On a spraying hexacopter, this block joins one side arm to a corner of the frame. Datum: x runs outward along the arm's axis from the frame plates' edge; z is up.
- Two plates, 65 mm apart and centred on the axis, lie on it. Each has 5.5 mm holes at (x, y) = (−10, −29.5), (−8, 52), (−29, 61) and (−16, 0), and a 5 mm pin hole at (−27, 0). Beside the beam they leave openings into the space behind the block: above, a wedge 30 mm long and up to 4.3 mm wide at the front corners, and a slot 1 to 3 mm wide at the rear ones; below, a slot 2 mm wide. At the front corners an M6 nut, 11 mm across and 4 mm high, stands on the lower plate at (−41.4, −3.8).
- The arm's stub tube, 49.9 outside and 42 inside, ends at x = −34. It has 5.1 mm holes above and below at x = −16.
- The side beam's face follows x = −64.7 + 0.404y and ends at y = 73.5.
- Leads and a hose pass from a 35 mm hole in the beam, near y = 3, into the stub. Keep spray off them.
- Load: 280 N upward at x = 852.
- 1,200 a year.

The arm bends the block with 280 N × 0.852 m = 239 N m. I bond the stub into a 50.05 mm bore, 34 deep, that stops on a 1 mm lip. If the bond cracked, the bore would carry the moment by bearing alone: 6 × 239,000 / (50 × 34²) = 25 MPa, little for 6061-T6. So the metal goes all round the bore, with 7.5 mm above and below.

Every outline runs straight from plate to plate, which suits a slice of extrusion. The die also forms a hollow of 25 × 18 beside the bore, to save weight, and a 5 mm wall that reaches the beam. Behind the stub the block is open, so the leads pass between that wall and the solid outer end. Spray could still reach them from above, through the openings of up to 4.3 mm that the upper plates leave beside the beam. I have these filled at assembly with neutral-cure silicone, which doesn't corrode aluminium; the slots below stay open as drains.

At the front corners the nut on the lower plate reaches x = −35.9. A back face at x = −36, with a lip of 2 mm, would run 0.1 mm into it, so I put that face at x = −35. This clears the nut by 0.9 mm and leaves a lip of 1 mm, enough to stop the stub.

The shop then bores the seat and drills the pin holes and M5 threads. The screws at x = −16 reach into the stub and hold its angle while the glue sets.

CAD program (CadQuery, mm):

```python
"""Corner block."""

import math
import cadquery as cq

PITCH = {3: 0.5, 4: 0.7, 5: 0.8, 6: 1}  # ISO metric coarse
LEAD_IN = 0.5


def sin(degrees):
    return math.sin(math.radians(degrees))


def cos(degrees):
    return math.cos(math.radians(degrees))


def tan(degrees):
    return math.tan(math.radians(degrees))


BEAM_W, BEAM_H, BEAM_X, BEAM_END = 30, 65, 157, 284
BEAM_OUT = BEAM_X + BEAM_W / 2
FRAME_PIN_D = 5
BLOCK_PIN_S = -27
SWEEP, CORNER_X, CORNER_Y = 22, 232, 229  # in the frame's coordinates, whose x is square to the side beams: the side arms' angle to that x, and where they leave the corner blocks
BLOCK_INNER, BLOCK_DEPTH, BLOCK_WALL = 36, 35, 5  # the back face clears the nut on the lower plate by 0.9
BLOCK_SCREWS = ((-10, -29.5), (-8, 52), (-29, 61))  # in the arm's frame
BLOCK_SKIN, BLOCK_VOID_FROM, BLOCK_VOID_TO = 5, 28, 46  # a hollow beside the stub's seat, which stays whole all round
SCREW_D, SCREW_THREAD = 5, 11
STUB_D = 50
STUB_WALL = 4
STUB_SCREW = 16
STUB_BORE = STUB_D - 2 * STUB_WALL
STUB_LIP = 1


def in_corner(x, y):
    """A point of the frame, in the corner block's coordinates."""
    dx, dy = x - CORNER_X, y - CORNER_Y
    return dx * cos(SWEEP) + dy * sin(SWEEP), dy * cos(SWEEP) - dx * sin(SWEEP)


def at_beam(t):
    """How far behind the block's face the beam lies, on a line t beside the arm's axis."""
    return (BEAM_OUT - CORNER_X + t * sin(SWEEP)) / cos(SWEEP)


BLOCK_OUTER, STUB_COVER = (BEAM_END - CORNER_Y) / cos(SWEEP), (BEAM_H - STUB_D) / 2


def block_section():
    """Solid round the stub, and open toward the beam for the leads."""
    inner, outer = BLOCK_WALL - BLOCK_INNER, in_corner(BEAM_OUT, BEAM_END - 4 * BLOCK_WALL)
    points = [(0, -BLOCK_INNER), (0, BLOCK_OUTER), in_corner(BEAM_OUT, BEAM_END), outer, (-BLOCK_DEPTH, outer[1]), (-BLOCK_DEPTH, inner),
              (at_beam(inner), inner), (at_beam(-BLOCK_INNER), -BLOCK_INNER)]
    return cq.Sketch().polygon([*points, points[0]]).vertices().fillet(2)


def blind_tap():
    """The tool for a blind tapped hole in the top face, on the z axis."""
    top, core = BEAM_H / 2, (SCREW_D - PITCH[SCREW_D]) / 2
    depth = SCREW_THREAD + 3 * PITCH[SCREW_D]
    return (
        cq.Workplane("XZ")
        .polyline([
            (0, top), (SCREW_D / 2, top), (SCREW_D / 2, top - SCREW_THREAD), (core, top - SCREW_THREAD),
            (core, top - depth), (0, top - depth - core * tan(31)),
        ])
        .close()
        .revolve(360, (0, 0), (0, 1))
    )


SEAT_D = STUB_D + 0.05
STUB_SEAT = [(STUB_BORE, -BLOCK_DEPTH - 1), (STUB_BORE, STUB_LIP - BLOCK_DEPTH), (SEAT_D, STUB_LIP - BLOCK_DEPTH), (SEAT_D, -LEAD_IN), (SEAT_D + 2 * LEAD_IN, 0)]

void = (
    cq.Workplane("XY")
    .center(-BLOCK_DEPTH / 2, (BLOCK_VOID_FROM + BLOCK_VOID_TO) / 2)
    .rect(BLOCK_DEPTH - 2 * BLOCK_SKIN, BLOCK_VOID_TO - BLOCK_VOID_FROM)
    .extrude(BEAM_H / 2 + 1, both=True)
    .edges("|Z")
    .fillet(3)
)

seat = (
    cq.Workplane("XY")
    .polyline([(STUB_SEAT[0][1], 0), *((s, d / 2) for d, s in STUB_SEAT), (STUB_SEAT[-1][1], 0)])
    .close()
    .revolve(360, (0, 0), (1, 0))
)

part = cq.Workplane("XY").placeSketch(block_section()).extrude(BEAM_H / 2, both=True).cut(void).cut(seat)

# the screws of the block
for s, t in BLOCK_SCREWS:
    tap = blind_tap().translate((s, t, 0))
    part = part.cut(tap).cut(tap.mirror("XY"))

# the stub's screws and pins, through to its seat
for s, d in ((-STUB_SCREW, SCREW_D), (BLOCK_PIN_S, FRAME_PIN_D)):
    bore = cq.Workplane("XY", origin=(s, 0, BEAM_H / 2)).circle(d / 2).extrude(-(STUB_COVER + 1))
    part = part.cut(bore).cut(bore.mirror("XY"))

result = part
```
